- Inner side of a robot's tracked flipper; it alone carries the tip wheel.
- Datum: the flipper's pivot; x toward the tip, y across.
- Tip axle at x 590: a 44 mm round tail that must slide 18 mm inward and 6 mm outward, drawn by an M5 screw from the tip.
- Twelve roller pins with M8 threads: x 165 to 405 in steps of 48, y from ±118 down to ±96. The 44 mm rollers run on the track.
- A 75 mm spacer joins it to the outer side by M6 screws at (198, 0), (415, 0), (255, ±45) and (358, ±45).
- At assembly it passes over a drive wheel of radius 161 at the datum.
- Room: 22 mm between spacer and next track; the axle's clamp takes 9 of it.
- Load at the tip: 2.7 kN along x, 37.5 mm off the plate's face; 2.2 kN across.
- Water, sand. 120 a year.

All interfaces lie in one plane, so this is a plate: 6061-T6, laser-cut, then drilled and tapped in a jig.

The track's pull acts beside the plate and bends it out of plane: 2.7 kN x 42.5 mm = 115 Nm. With the axle fully out, the slot leaves about 50 mm of width next to its clamp. At 10 mm thick that makes 138 MPa. The 2.2 kN across adds 94 Nm of twist, about 70 MPa in shear; together that is some 185 MPa, two thirds of the yield. Ten also leaves 3 mm to the next track beside the clamp, and gives the M8 pins their thread.

The rear end is cut to a radius of 164 mm, so it passes the drive wheel with 3 mm to spare. The long edges run 14 mm outside the roller axes, 8 mm short of the track.

The tip has a 44.3 mm slot for the axle's tail and a 5.5 mm hole through the edge for the tension screw. A long opening, 76 mm wide, lightens the middle.

The model, in CadQuery:

```python
"""Flipper arm."""

import math
import cadquery as cq

CLEAR = {3: 3.4, 4: 4.5, 5: 5.5, 6: 6.6, 8: 9, 10: 11, 12: 13.5}
DRIVE_R, IDLER_R, WHEELBASE = 177, 122, 590  # over the cleats
CLEAT_H = 8
CARCASS = 8
TOOTH_H = 6
SPROCKET_R = DRIVE_R - CLEAT_H - CARCASS
TAPER = math.degrees(math.asin((DRIVE_R - IDLER_R) / WHEELBASE))
BOGIE_D = 44
BOGIE_PITCH = 48
TENSION_EDGE, TAIL_D, SLACKEN, TAKE_UP = 52, 44, 18, 6


def grid(xs, ys):
    return [(x, y) for x in xs for y in ys]


def both(points):
    """A half outline and its mirror image across the first axis."""
    return [*points, *((p[0], -p[1], *p[2:]) for p in reversed(points))]


def bogie_line(x):
    return (SPROCKET_R - TOOTH_H - BOGIE_D / 2 - x * math.sin(math.radians(TAPER))) / math.cos(math.radians(TAPER))


CENTRE = [(0, 0)]
FLIPPER_BOGIES = both([(x, bogie_line(x)) for x in range(165, 406, BOGIE_PITCH)])
FLIPPER_T = 10
HANDLE_ENDS = (243, 370)
HANDLE_R = 38
CORE_SCREWS = [*grid((255, 358), (-45, 45)), (HANDLE_ENDS[0] - 45, 0), (HANDLE_ENDS[1] + 45, 0)]


def flipper_edge():
    return [(140, bogie_line(140) + 14, 10), (425, bogie_line(425) + 14, 10)]


# The inner plate, which carries the tip wheel
corners = both([*flipper_edge(), (490, 52, 30), (WHEELBASE + TENSION_EDGE, 40, 25)])
part = cq.Workplane("XY").polyline([p[:2] for p in corners]).close().extrude(FLIPPER_T)
for x, y, radius in corners:
    part = part.edges(cq.selectors.NearestToPointSelector((x, y, FLIPPER_T / 2))).fillet(radius)

part = (
    part.faces(">Z")
    .workplane(origin=(0, 0, FLIPPER_T))
    .pushPoints([(sum(HANDLE_ENDS) / 2, 0)])
    .slot2D(HANDLE_ENDS[1] - HANDLE_ENDS[0] + 2 * HANDLE_R, 2 * HANDLE_R)
    .cutBlind(-FLIPPER_T)
    .pushPoints(CENTRE)
    .hole(2 * SPROCKET_R + 6)
    .pushPoints([(WHEELBASE + (TAKE_UP - SLACKEN) / 2, 0)])
    .slot2D(SLACKEN + TAKE_UP + TAIL_D + 0.3, TAIL_D + 0.3)
    .cutBlind(-FLIPPER_T)
    .pushPoints(FLIPPER_BOGIES)
    .hole(8)
    .pushPoints(CORE_SCREWS)
    .hole(CLEAR[6])
)

tension_hole = (
    cq.Workplane("YZ", origin=(WHEELBASE, 0, FLIPPER_T / 2))
    .circle(CLEAR[5] / 2)
    .extrude(TENSION_EDGE)
)

result = part.cut(tension_hole)
```
